Three equal paddle segments in a row make up the roller that pulls floating leaves into a pool skimmer, so 60,000 are needed a year. Each takes 72 mm of the row's length and must line up with the next; the whole row has 220.6 mm between its end bushes. The room for the roller is 64 mm in diameter. A hexagon shaft, 6.35 mm across flats, runs through all three and drives them at 65 rpm. A jam can put 16 N on the edge of one paddle, spread along it. The segments work half in chlorinated water, in sun from the front, among twigs and wet leaves.

Leaves must be pushed, not cut, so the paddles can give a little. Polypropylene is tough, takes up almost no water and is injection moulded in one piece. Plain polypropylene turns brittle in the sun, so the grade must be black and UV-stabilised.

A disc of 60 mm diameter and 2 mm thickness ties six blades together at one end. The blades thin from 2.5 mm at the disc to 1.0 mm at the free end, which is 0.6° of draft on each face. With 16 N spread along a blade, the root sees about 16 x 23 / 37 = 10 MPa on average. The thin end sees more, and bends until the thicker part takes the load.

Only 14 mm of the bore is hexagonal, 6.55 mm across flats, at the disc end. Beyond it the hub opens to a round bore of 8.4 to 9.7 mm. This keeps the hub's wall thin and the segment easy to slide on. A spigot, 4 mm long and 9.2 mm across, enters the next segment's bore and lines the two up.

CAD program (CadQuery, mm):

```python
"""Roller segment."""

import math
import cadquery as cq

UP = cq.Vector(0, 0, 1)
THIN = 2
DRAFT, FINE_DRAFT = 1, 0.6  # walls; ribs and deep bores
ROLLER_D = 60
BLADES = 6
SEGMENT_L = 72
SHAFT_AF = 6.35
SPIGOT_L = 4
HEX_PLAY = 0.2


def slope(degrees):
    return math.tan(math.radians(degrees))


def rod(at, way, length, d, draft):
    """A round of diameter d at its start, which grows along way by the draft."""
    cone = cq.Solid.makeCone(d / 2, d / 2 + length * slope(draft), length, cq.Vector(*at), way)
    return cq.Workplane(obj=cone)


def hex_bore(depth, play=0):
    """A hexagon from z = 0 to depth (up or down), which widens by the draft."""
    af = SHAFT_AF + play
    end_af = af + 2 * abs(depth) * slope(FINE_DRAFT)
    corners = 1 / math.cos(math.radians(30))  # width over corners / width over flats
    return (
        cq.Workplane("XY")
        .polygon(6, af * corners)
        .workplane(offset=depth)
        .polygon(6, end_af * corners)
        .loft(combine=False)
    )


r, hub, drive = ROLLER_D / 2, 7, 10

blades = (
    cq.Workplane("XY", origin=(0, 0, 1))
    .polarArray((r + 3.5) / 2, 0, 360, BLADES)
    .rect(r - 4.5, 2.5)
    .extrude(SEGMENT_L - 1.5, taper=FINE_DRAFT)
)

# its disc is at z = 0; the spigot enters the next segment's hub
segment = (
    cq.Workplane("XY")
    .circle(r)
    .extrude(THIN)
    .union(rod((0, 0, SEGMENT_L), -UP, SEGMENT_L - 1, 2 * hub - 1.5, FINE_DRAFT))
    .union(rod((0, 0, -SPIGOT_L), UP, SPIGOT_L, 9.2, DRAFT))
    .union(blades)
    .cut(rod((0, 0, drive), UP, SEGMENT_L - drive, 8.4, FINE_DRAFT))
    .cut(hex_bore(drive + 1, HEX_PLAY))
    .cut(hex_bore(-(drive + 1), HEX_PLAY))
)

result = segment
```
